In the slotted-profile frame of a small outdoor robot, a piece is needed in the corners where a post meets a rail; it must also hold the corner of the wall panel.

- Datum: the inner corner. x runs along the post, y along the rail, z inward from the panel's inner face.
- Post and rail are 20 mm profiles at 90 degrees. Their 6 mm slots face the corner at z = 8 and take M5 slot nuts.
- The panel's M4 screw enters at x = 17, y = 12, along z. The panel must come off from outside alone.
- Racking of the frame puts up to 5 Nm on the corner.
- Damp air, some spray.
- 240 a year. At 40 of them a shelf with an M5 nut at the same place takes the rail's part.

One folded piece can do both jobs: a web behind the panel, and two flanges that lie on post and rail. It is laser-cut from 2 mm DC01 steel, bent twice, tumbled and zinc-plated.

Each flange has a 5.5 mm hole 24 mm from the corner, at slot height. There 5 Nm becomes 5 / 0.024 = 208 N of pull. It acts about 7 mm from the web's middle, so the 26 mm wide fold sees 208 x 7 / 17.3 = 84 MPa, which mild steel bears.

The web carries a pressed-in M4 nut at (17, 12), so nobody has to reach behind the panel. The nut's body clears the nearer screw head by over 1 mm. The flanges start 8 mm from the corner, which keeps the two bends apart, and the web's free corner is cut off at 45 degrees.

The model, in build123d:

```python
"""Mirrored gusset."""

from build123d import *

LOW = (Align.CENTER, Align.CENTER, Align.MIN)
CUT = Mode.SUBTRACT
UP = (0, 0, 1)
CLEAR = {3: 3.4, 4: 4.5, 5: 5.5, 6: 6.6}  # clearance holes
CLINCH = {3: (4.2, 6.3, 1.5), 4: (5.4, 7.9, 2), 5: (6.4, 8.7, 2), 6: (8.7, 11, 4)}  # self-clinching nuts: hole, body, height
NUT_HOLE = {d: sizes[0] for d, sizes in CLINCH.items()}
PROFILE = 20
SHEET = 2
GUSSET_LEG, GUSSET_RELIEF, GUSSET_HEIGHT, GUSSET_BEND, GUSSET_SCREW = 34, 8, 17, 1.6, 24
SLOT_DEPTH = PROFILE / 2 - SHEET  # from a panel's inner face to the slot
PANEL_SCREW = (12, 17)  # from post and rail


def seat(origin, normal, along=None):
    """A place whose z points along normal."""
    return Plane(origin, x_dir=along, z_dir=normal).location


def bores(spots, d, z0, z1, mode=CUT):
    """Upright holes, or with Mode.ADD bosses, from z0 to z1."""
    with Locations(*[(x, y, z0) for x, y in spots]):
        Cylinder(d / 2, z1 - z0, align=LOW, mode=mode)


def outline(points, plane=Plane.XY, radius=0):
    with BuildSketch(plane) as sketch:
        Polygon(*points, align=None)
        if radius:
            fillet(sketch.vertices(), radius)
    return sketch.sketch


def flange(origin, outward, rising, width, height, t, radius=None):
    """A right-angle bend that begins at origin, on the sheet's outer face, and its leg."""
    radius = radius or t
    plane = Plane(origin, outward, Vector(outward).cross(Vector(rising)))
    with BuildSketch(plane) as section:
        with Locations((0, radius + t)):
            Circle(radius + t)
            Circle(radius, mode=CUT)
        Rectangle(radius + t, radius + t, align=Align.MIN, mode=Mode.INTERSECT)
        with Locations((radius, radius + t)):
            Rectangle(t, height - radius - t, align=Align.MIN)
    extrude(section.sketch, width / 2, both=True)


def cross_holes(spots, along, d, depth):
    """Holes from the given points, along a direction."""
    with Locations(*[seat(p, along) for p in spots]):
        Cylinder(d / 2, depth, align=LOW, mode=CUT)


screw = PANEL_SCREW[::-1]

root, middle, width = SHEET + GUSSET_BEND, (GUSSET_LEG + GUSSET_RELIEF) / 2, GUSSET_LEG - GUSSET_RELIEF
with BuildPart() as gusset:
    extrude(outline([(GUSSET_RELIEF, root), (GUSSET_LEG, root), (GUSSET_LEG, 12), (12, GUSSET_LEG), (root, GUSSET_LEG), (root, GUSSET_RELIEF), (GUSSET_RELIEF, GUSSET_RELIEF)]), SHEET)
    flange((middle, root, 0), (0, -1, 0), UP, width, GUSSET_HEIGHT, SHEET, GUSSET_BEND)
    flange((root, middle, 0), (-1, 0, 0), UP, width, GUSSET_HEIGHT, SHEET, GUSSET_BEND)
    cross_holes([(GUSSET_SCREW, 0, SLOT_DEPTH)], (0, 1, 0), CLEAR[5], SHEET)
    cross_holes([(0, GUSSET_SCREW, SLOT_DEPTH)], (1, 0, 0), CLEAR[5], SHEET)
    bores([screw], NUT_HOLE[4], 0, SHEET)

result = gusset.part
```
